An operator sets a weld head's height by turning an M8 spindle of 1.25 mm pitch, and needs something to turn it by. The spindle stands 30 mm out of the flat top of a bare aluminium block, through an 8.1 mm hole. The knob is fixed to the spindle and rests on that block, so the head and its slide, about 80 N, hang from it. The slide runs on two steel rods beside the spindle, in bores 96 mm long, and the weight lies about 100 mm ahead of them. It must turn with two fingers and never work loose on the spindle. A cylinder stands ahead and leaves 57 mm from the spindle's axis; to the rear the top is level and open as far as a valve hood, 81 mm from the axis. Ten machines a year have one each.

The knob is turned from 6061 bar and tapped M8 right through its 22 mm, so the whole hanging load goes into a long thread. An M4 set screw from the side locks it to the spindle. It sits 14 mm up the knob, in the middle of the grip, where a key reaches it over the block.

The grip is 24 mm across and 16 high. Below it a 15 mm neck, 6 mm high, rests on a nylon washer on the block. It keeps the rubbing face small and holds the grip clear, so that fingertips don't scrape on the block.

The weight's lever of 100 mm presses the slide against its rods with about 83 N at each end of the bores. At a friction of 0.15 that drags by 25 N, so the spindle lifts 105 N, which takes about 87 N mm in the thread. Rods and spindle must be greased for that: they run in bare aluminium, where dry steel has a friction of about 0.5.

The washer is an M8 one, 1.6 mm thick, and goes on the spindle before the knob. Without it the neck rubs dry on the block, aluminium on aluminium. That galls, and at a friction of about 1 it takes 550 N mm more: some 53 N at a radius of 12 mm, too much for two fingers. At a friction of 0.25 the washer takes about 140 N mm, so the grip needs about 19 N, which two fingers manage. The spindle is long enough for it, and still stands 6.4 mm out of the knob's top.

The model, in CadQuery:

```python
"""Height knob."""

import cadquery as cq

SPINDLE_D = 8
HEIGHT_KNOB_SCREW_Z = 14

knob = (
    cq.Workplane("XZ")
    .polyline([
        (0, 0), (6.5, 0), (7.5, 1), (7.5, 6),  # the neck turns on a nylon M8 washer, never on the bare block
        (11, 6), (12, 7), (12, 21), (11, 22), (0, 22),
    ])
    .close()
    .revolve(360, (0, 0, 0), (0, 1, 0))
    .faces(">Z").workplane()
    .hole(SPINDLE_D)
)

screw_hole = cq.Workplane("XZ", origin=(0, 12, HEIGHT_KNOB_SCREW_Z)).circle(4 / 2).extrude(12)

result = knob.cut(screw_hole)
```
